This body joins a servo motor's front flange and rear bracket, 64 mm apart, and holds a stator stack 55.09 mm across and 39 mm long that starts 11.5 mm behind the front end, gives off 70 W and reacts 3.67 N m. From the front end and axis (x right seen from the rear, y up), the end parts bring 53.98 and 54.98 mm spigots, 3.5 mm long (the rear one only 2.1 mm over the wires), with 1 mm O-rings, and M3 screws at (-16.5, 26.3) and its quarter turns; the tips of four M3 cover screws come level with the rear end at (16, 26.3) and its quarter turns; the top takes M3 screws at x ±13.5, 47 mm back, and x 11.8, 57 mm back, a 2 mm stator pin at x -7.1, 43.5 mm back, and three 1.6 mm wires at 2.4 mm pitch, 59.5 mm back. It matches a 60 mm square flange, leaves a way to M4 screws on a 70 mm corner circle, must be IP65 at up to 109 °C, and is needed 20,000 times a year.

Heat has to leave through this part and its section can stay constant, so I extrude it in 6063-T6, saw it and bore it. Recesses at the corners, with walls 19 mm from the middle and a 7 mm radius, clear the M4 screws. Round the stack the wall is 2.5 mm at the flats and about 2.3 mm in the recesses.

The bore is 54 mm in front and 55 mm behind. The step between them, 11.5 mm from the front, is the stack's shoulder. The heated frame shrinks onto the stack with 0.09 mm, and a 2 mm hole takes the pin that keys it.

O-ring glands 0.75 mm deep squeeze the 1 mm cord by about a quarter, and 25 degree lead-ins keep the ring from being cut. M3 threads 9.5 mm deep take the end screws. A 9 × 4 mm slot in the top passes the wires, which span 6.4 mm, and leaves room for a seal round them. The M3 holes at x ±13.5 hold the power outlet and run through into the bore outside its seal, so their screws must go in with thread sealant to keep the motor IP65. The slot, the pin's hole and the M3 hole at x 11.8 run through too, but inside that seal.

The part in build123d (millimetres):

```python
"""Frame. Extrusion; z = 0 is its front end.

A name that ends in _AT is a depth behind the front flange's mounting face, which lies FRAME_AT in front of that end.
"""

import math
from build123d import *

SIDE = 60
RECESS = 19  # from the middle to the walls of the corner recesses, which clear the mounting screws
RECESS_R = 7
EDGE_R = 1.5
LEAD_IN = 0.4
M3, M3_CORE, M3_CLEAR = 3, 2.5, 3.4
DRILL_POINT = 140
TIE_X, TIE_Y = -16.5, 26.3  # one tie screw; the others follow at quarter turns
COVER_SCREW_X = 16
FRAME_AT = 7.5
FRAME_LENGTH = 64
FLUTES, FLUTE_FROM, FLUTE_PITCH, FLUTE_WIDTH, FLUTE_DEPTH = 8, 11.8, 0.7, 0.6, 0.05  # fine bands along both sides
FRONT_REGISTER = 54  # its step to the stator's seat is the stack's shoulder
GLAND_DEPTH = 0.75
GLAND_WIDTH = 1.6
GLAND_LEAD, GLAND_LEAD_ANGLE = 0.6, 25  # the mouth is wider than the O-ring
TIE_THREAD, TIE_DRILL = 9.5, 11.5
TIP_RELIEF = 2  # for the tips of the cover screws
WINDOW_AT, WINDOW_WIDTH, WINDOW_LENGTH = 67, 9, 4  # for the phase wires
EARTH_X = 11.8
EARTH_AT = 64.5
BLOCK_AT = 54.5
BLOCK_SCREW_X = 13.5
STACK_AT = 19
STATOR_D = 55
STATOR_PIN = 2
STATOR_PIN_X = -7.1
STATOR_PIN_AT = 51
QUARTERS = (0, 90, 180, 270)
HANGING = (Align.CENTER, Align.CENTER, Align.MAX)


def tan(degrees):
    return math.tan(math.radians(degrees))


def polar(radius, degrees):
    return radius * math.cos(math.radians(degrees)), radius * math.sin(math.radians(degrees))


def turned(x, y, degrees):
    c, s = polar(1, degrees)
    return x * c - y * s, x * s + y * c


TIE_HOLES = [turned(TIE_X, TIE_Y, a) for a in QUARTERS]
COVER_HOLES = [turned(COVER_SCREW_X, TIE_Y, a) for a in QUARTERS]


def half_section(*points):
    """Half of a round piece, as (radius, z) corners, ready to be revolved about z."""
    with BuildSketch(Plane.XZ) as section:
        with BuildLine():
            Polyline(*points, close=True)
        make_face()
    return section.sketch


def body_section(side=SIDE, recess=RECESS, recess_r=RECESS_R, edge_r=EDGE_R):
    """A square with a rounded recess at each corner."""
    with BuildSketch() as section:
        Rectangle(side, side)
        with GridLocations(side + 2 * recess, side + 2 * recess, 2, 2):
            RectangleRounded(side, side, recess_r, mode=Mode.SUBTRACT)
        fillet([v for v in section.vertices() if math.isclose(max(abs(v.X), abs(v.Y)), side / 2)], edge_r)
    return section.sketch


def tapped_hole(thread, core, tapped, drilled):
    """A blind thread with its tap drill, from z = 0 inward along +z."""
    point = core / 2 / tan(DRILL_POINT / 2)
    with BuildPart() as hole:
        revolve(half_section((0, 0), (thread / 2, 0), (thread / 2, tapped), (core / 2, tapped), (core / 2, drilled), (0, drilled + point)), Axis.Z)
    return hole.part


def frame_section():
    """The extruded profile, without its bore."""
    with BuildSketch() as section:
        add(body_section())
        with Locations(*[(x * SIDE / 2, y * (FLUTE_FROM + k * FLUTE_PITCH)) for x in (-1, 1) for y in (-1, 1) for k in range(FLUTES)]):
            Polygon((-FLUTE_DEPTH, 0), (0, -FLUTE_WIDTH / 2), (FLUTE_DEPTH, 0), (0, FLUTE_WIDTH / 2), mode=Mode.SUBTRACT)
    return section.sketch


def gland(register):
    """Corners of an O-ring's gland from the frame's end inward, with a lead-in for the ring and one for the register behind it."""
    r, floor, slope = register / 2, register / 2 + GLAND_DEPTH, tan(GLAND_LEAD_ANGLE)
    return [(floor + GLAND_LEAD * slope, 0), (floor, GLAND_LEAD), (floor, GLAND_WIDTH), (r + LEAD_IN * slope, GLAND_WIDTH), (r, GLAND_WIDTH + LEAD_IN)]


def frame_bore():
    """Corners of the frame's bore: O-ring gland, register, stator seat, O-ring gland."""
    shoulder = [(d / 2, STACK_AT - FRAME_AT) for d in (FRONT_REGISTER, STATOR_D)]
    return [*gland(FRONT_REGISTER), *shoulder, *[(r, FRAME_LENGTH - depth) for r, depth in gland(STATOR_D)[::-1]]]


FRAME_TOP_HOLES = [(-BLOCK_SCREW_X, BLOCK_AT - FRAME_AT), (BLOCK_SCREW_X, BLOCK_AT - FRAME_AT), (EARTH_X, EARTH_AT - FRAME_AT)]

top = Plane((0, SIDE / 2, 0), x_dir=(1, 0, 0), z_dir=(0, -1, 0))  # its y runs to the rear, its z into the wall
with BuildPart() as frame:
    extrude(frame_section(), FRAME_LENGTH)
    revolve(half_section((0, 0), *frame_bore(), (0, FRAME_LENGTH)), Axis.Z, mode=Mode.SUBTRACT)
    with Locations(*TIE_HOLES, *[Pos(x, y, FRAME_LENGTH) * Rot(180, 0, 0) for x, y in TIE_HOLES]):
        add(tapped_hole(M3, M3_CORE, TIE_THREAD, TIE_DRILL), mode=Mode.SUBTRACT)
    with Locations(*[(x, y, FRAME_LENGTH) for x, y in COVER_HOLES]):
        Cylinder(M3_CLEAR / 2, TIP_RELIEF, align=HANGING, mode=Mode.SUBTRACT)
    with BuildSketch(top):
        with Locations((0, WINDOW_AT - FRAME_AT)):
            SlotOverall(WINDOW_WIDTH, WINDOW_LENGTH)
        with Locations(*FRAME_TOP_HOLES):
            Circle(M3 / 2)
        with Locations((STATOR_PIN_X, STATOR_PIN_AT - FRAME_AT)):
            Circle(STATOR_PIN / 2)
    extrude(amount=SIDE / 4, mode=Mode.SUBTRACT)

result = frame.part
```
